Insulating blankets are taped to a telescope's detector box, which is painted. At both lower corners of its front, a small seat must carry the tape across the seam between the front panel and the side plate.

Requirements:
- Panel and side plate are flush at the seam, both of aluminium.
- The seat must reach at least 4 mm past the seam onto the side plate, and 20 mm onto the panel.
- It must lie within 15 mm of the panel's lower edge.
- Inside the panel, 8 mm above that edge, an M4 screw hole runs inward from the seam for 10.5 mm. It lies 4 to 8 mm below the surface. No other hole may meet it.
- The face must be smooth for tape.
- Vacuum, about 80 K, 15 g at launch.
- The same piece must serve left and right; two a year.

What settles this tab is the M4 hole hidden behind it. The tab is 28 x 10 mm and laps 5 mm onto the side plate, so its middle lies 9 mm inboard of the seam, right over that hole. A screw there would break into it.

I therefore put the single M3 screw 7 mm off the middle, 16 mm from the seam. That leaves about 4 mm of metal between the two threads. The short overhang past the seam carries only tape, so one screw is enough.

It is laser-cut from 3 mm aluminium and left bare, with 1 mm corners. The screw is countersunk flush. The outline is symmetrical about its long axis, so turning the tab by 180 degrees makes it fit the other corner.

The model, in build123d:

```python
"""Panel tab. Its origin lies on the panel's face at the screw's axis, 16 mm inboard of the seam and 8 mm above the panel's lower edge;
x runs out across the seam, and z out of the panel."""

import math
from collections import namedtuple
from build123d import *

TILT, HOUSING_AT = 8, (-30, 0, 490)
PROFILE = [(-400, 0), (-400, 362), (-195, 486), (0, 524), (420, 524), (420, 170), (0, 0)]
HOUSING_W = 600
RIBS_X = [64 * k for k in range(-3, 4)]
FRONT_RIBS_Z = (76, 141, 205, 270)
SIDE_RIBS_Y, SIDE_RIBS_Z = [6 + 65 * k for k in range(-5, 6)], [470 - 65 * k for k in range(7)]
PAD_T = 3
SIDE_BUTTONS = [(1, 3), (1, 5), (1, 6), (2, 1), (2, 4), (6, 1), (7, 1), (8, 1), (9, 1), (8, 5)]  # at crossings of the ribs
BOX_FRONT = -474
BOX_TOP_Z = 610
BOX_LIP_Z = 495
PANEL_TAB = (28, 10)
PANEL_TAB_OFFSET = 7
NO_0, NO_2 = 1.524, 2.184  # the inch threads 0-80 UNF and 2-56 UNC; this tab uses neither
CLEARANCE = {NO_0: 1.7, NO_2: 2.4, 2: 2.4, 2.5: 2.9, 3: 3.4, 4: 4.5, 5: 5.5, 6: 6.6, 8: 9, 10: 11}
SUNK_HEAD = 6.72
DOWN = (Align.CENTER, Align.CENTER, Align.MAX)
SIDES = (-1, 1)
Screws = namedtuple("Screws", "d length grip places")  # each place: the top of the sunk head, z out of the work


def heading(a, b):
    return math.degrees(math.atan2(b[1] - a[1], b[0] - a[0]))


def within(frame, place):
    return frame.inverse() * place


def z_of(place):
    return Plane(place).z_dir


TELESCOPE = Location(HOUSING_AT, (0, TILT, 0))


def wall_frame(a, b):
    """On a wall's outer face: x across the telescope, y from a to b, z outward."""
    return TELESCOPE * Location((0, *a), (heading(a, b), 0, 0))


EDGES = list(zip(PROFILE, PROFILE[1:] + PROFILE[:1]))
WALLS = [wall_frame(a, b) for a, b in EDGES]
WALL_L = [math.dist(a, b) for a, b in EDGES]
FRONT, SLOPE, ROOF, DECK, REAR, REAR_FLOOR, FRONT_FLOOR = range(7)
SIDE_WALL = {s: TELESCOPE * Plane.YZ.offset(s * HOUSING_W / 2).location for s in SIDES}
ROOF_RIBS_Y = (WALL_L[ROOF] / 3 + 2, 2 * WALL_L[ROOF] / 3 - 2)
FRONT_PANEL = wall_frame((BOX_FRONT, BOX_LIP_Z), (BOX_FRONT, BOX_TOP_Z))


def spots(frame, points, z=0):
    return [frame * Pos(x, y, z) for x, y in points]


def on_side(side, points, out=0):
    return [SIDE_WALL[side] * Location((y, z, side * out), (0, 90 - side * 90, 0)) for y, z in points]


def crossings(nodes):
    return [(SIDE_RIBS_Y[i], SIDE_RIBS_Z[j]) for i, j in nodes]


def mirrored(points):
    return [(s * x, y) for s in SIDES for x, y in points]


BUTTON_SCREWS = Screws(3, 8, PAD_T, spots(WALLS[FRONT], mirrored([(RIBS_X[4], FRONT_RIBS_Z[2])]), PAD_T)
                       + spots(WALLS[ROOF], [(RIBS_X[6], 9), (RIBS_X[0], ROOF_RIBS_Y[1])], PAD_T)
                       + [p for s in SIDES for p in on_side(s, crossings(SIDE_BUTTONS), PAD_T)] + [FRONT_PANEL * Pos(0, 38, PAD_T)])


def sink(frame, places, d, start, depth):
    """Holes in the piece being built, from `start` to `start` + `depth` under those places that come near it."""
    box = BuildPart._get_context().part.bounding_box()
    middles = [within(frame, p) * Pos(Z=-start - depth / 2) for p in places]
    near = [m for m in middles if all(low - d - depth / 2 < v < high + d + depth / 2 for v, low, high in zip(m.position, box.min, box.max))]
    with Locations(*near):
        Cylinder(d / 2, depth, mode=Mode.SUBTRACT)


def countersink(frame, screws):
    sink(frame, screws.places, CLEARANCE[screws.d], 0, screws.grip)
    with Locations(*[within(frame, p) for p in screws.places]):
        Cone(0, SUNK_HEAD / 2, SUNK_HEAD / 2, align=DOWN, mode=Mode.SUBTRACT)


def panel(width, y0, y1, radius=0, x=0):
    with BuildSketch() as sketch:
        with Locations((x, (y0 + y1) / 2)):
            RectangleRounded(width, y1 - y0, radius) if radius else Rectangle(width, y1 - y0)
    return sketch.sketch


def layer(sketch, z0, z1, mode=Mode.ADD, frame=Location()):
    """Extrudes a sketch between two heights in the piece being built."""
    extrude(frame * Pos(Z=z0) * sketch, z1 - z0, dir=z_of(frame), mode=mode)


outline = panel(PANEL_TAB[0], -PANEL_TAB[1] / 2, PANEL_TAB[1] / 2, 1, PANEL_TAB_OFFSET)

with BuildPart() as seat:
    layer(outline, 0, PAD_T)
    countersink(Location(), BUTTON_SCREWS._replace(places=[Pos(Z=PAD_T)]))

result = seat.part
```
